In a pipette's counter this wheel shows tenths of a microlitre. It turns on an 8.92 mm sleeve and has 5.8 mm of height between its neighbours; a window lies at 8.8 mm radius. Heights are from its underside.

A carry axle stands parallel, 9.6 mm from the wheel's axis. On it, a cam with two teeth between 4.05 and 4.85 mm, and a rim of 4.3 mm radius from there to 5.65 mm, must step the wheel 36° once a turn and lock it otherwise. Lower on the same axle, a pinion with eight leaves 0.6 mm thick, reaching 2.4 mm, must be turned a quarter turn once per turn of the wheel and be locked by it between times. Its short leaves end at 0.75 mm, its four long ones at 1.8 mm. Forces are a few newtons, dry, with steam at 121 °C between uses. Yearly need: 20,000.

Small teeth that slide dry and pass through steam call for PEEK, precision moulded. Every tooth and leaf stands along the pull, so two plain mould halves form it.

The drum has a 7.9 mm radius, 0.9 mm clear of the window. The lowest 0.9 mm of its rim is cut away except for two teeth, which turn the pinion by two leaves, a quarter turn. The notch between them runs up to 2.1 mm so that a long leaf can pass. Elsewhere the full rim above the teeth blocks the long leaves and locks the pinion.

A blank drum couldn't show tenths, so after moulding a laser marks the digits 0 to 9 on it, one every 36°. The PEEK is a dark grade, pigmented so that the laser marks it light. The pinion's long leaves rub the rim up to 1.8 mm, so the digits belong between 2.1 and 3.7 mm. The units wheel lies below this one, so the number reads upward and the digits lie on their side: 2.4 mm high round the rim and at most 1.6 mm wide along the axis. In the program's position 0 is centred on -Y, and the digits rise clockwise as seen from above, with their tops pointing the same way.

On top stand twenty leaves reaching 5.9 mm, so the cam's pair of teeth moves two of them, or 36°. Every other leaf is 1.9 mm high instead of 0.8 mm, and two of these long ones ride on the cam's rim and hold the digit still.

The bore clears the sleeve by 0.07 mm a side at the top and 0.12 mm below, which is its draft.

CAD program (CadQuery, mm):

```python
"""Tenths wheel. A digit wheel that the carry cam steps and locks by its leaves."""

from math import cos, radians, sin, sqrt
import cadquery as cq

DRAFT = 0.009  # slope of long cores, half a degree
PLAY = 0.15  # a side, between mouldings
RUN = 0.04  # a side, in the counter's bearings
FLOOR_BEARING = 9
WHEEL_R = 7.9
CARRY_H = 0.9
DRUM_H = 3
DRUM_TOP = CARRY_H + DRUM_H
WHEEL_TEETH = 20
PINION_TEETH = 8
LEAF_W, LEAF_H, NOTCH_H = 0.6, 0.8, 1.2
DRUM_CARRY = (WHEEL_R, PINION_TEETH, 13.5, 0.76)  # rim, leaves that it drives, degrees from gap to gap, half a gap's mouth
CAM_R = 4.3
TENTHS_H = DRUM_TOP + 2 * (LEAF_H + PLAY)
AXLE_Y = 9.6
SLEEVE_R = FLOOR_BEARING / 2 - RUN
WHEEL_BORE = SLEEVE_R + 0.065


def polar(r, angle):
    return r * cos(radians(angle)), r * sin(radians(angle))


def leaf_tip(rim, count):
    """How far leaves reach if the two beside the middle one ride on a rim."""
    along, across = polar(AXLE_Y, 360 / count)
    return along - sqrt((rim + LEAF_W / 2 + RUN) ** 2 - across ** 2) + LEAF_W / 2


def leaves(rim, count, short, long):
    """The driven half of a carry. Every other leaf is long: two of them ride on the driver's rim and lock it."""
    driven = cq.Workplane("XY").circle(AXLE_Y - rim - 0.12).extrude(long)
    for number, start, height in ((count, 90, short), (count // 2, 90 + 360 / count, long)):
        driven = driven.union(
            cq.Workplane("XY")
            .polarArray(leaf_tip(rim, count) - 1, start, 360, number)
            .slot2D(2, LEAF_W)
            .extrude(height)
        )
    return driven


def carry(rim, count, pitch, mouth, teeth_h, rim_h):
    """The driving half of a carry, on the x axis: two teeth under a rim, and between them a notch for the long leaf."""
    floor, width = AXLE_Y - leaf_tip(rim, count) - PLAY, LEAF_W / 2 + 0.1
    side = [(floor, width), (rim - 0.4, width), (rim + 0.1, mouth)]
    gap = (
        cq.Workplane("XY")
        .polyline([(x, -y) for x, y in side] + side[::-1])
        .close()
        .extrude(teeth_h + NOTCH_H)
    )
    sector = (
        cq.Workplane("XY")
        .polyline([(0, 0), polar(2 * rim, -pitch), polar(2 * rim, pitch)])
        .close()
        .extrude(teeth_h)
    )
    return (
        cq.Workplane("XY")
        .circle(rim - 0.02)
        .extrude(teeth_h)
        .intersect(sector)
        .cut(gap.rotate((0, 0, 0), (0, 0, 1), -pitch))
        .cut(gap.rotate((0, 0, 0), (0, 0, 1), pitch))
        .union(cq.Workplane("XY").circle(floor + 0.05).extrude(teeth_h))
        .union(cq.Workplane(obj=cq.Solid.makeCone(rim, rim - DRAFT * rim_h, rim_h, cq.Vector(0, 0, teeth_h))))
        .cut(gap)
    )


def digit_drum():
    """Its carry lies in the middle of the step from 0 to 9."""
    return carry(*DRUM_CARRY, CARRY_H, DRUM_H).rotate((0, 0, 0), (0, 0, 1), 90 + 360 / WHEEL_TEETH)


bore = cq.Workplane(obj=cq.Solid.makeCone(WHEEL_BORE + 0.05, WHEEL_BORE, TENTHS_H))
# After moulding, a laser marks the digits 0 to 9 on the drum, from 2.1 to 3.7 mm up: 0 on -Y, rising clockwise from above. They are colour, not shape
wheel = (
    digit_drum()
    .union(leaves(CAM_R, WHEEL_TEETH, LEAF_H, TENTHS_H - DRUM_TOP).translate((0, 0, DRUM_TOP)))
    .cut(bore)
)

result = wheel
```
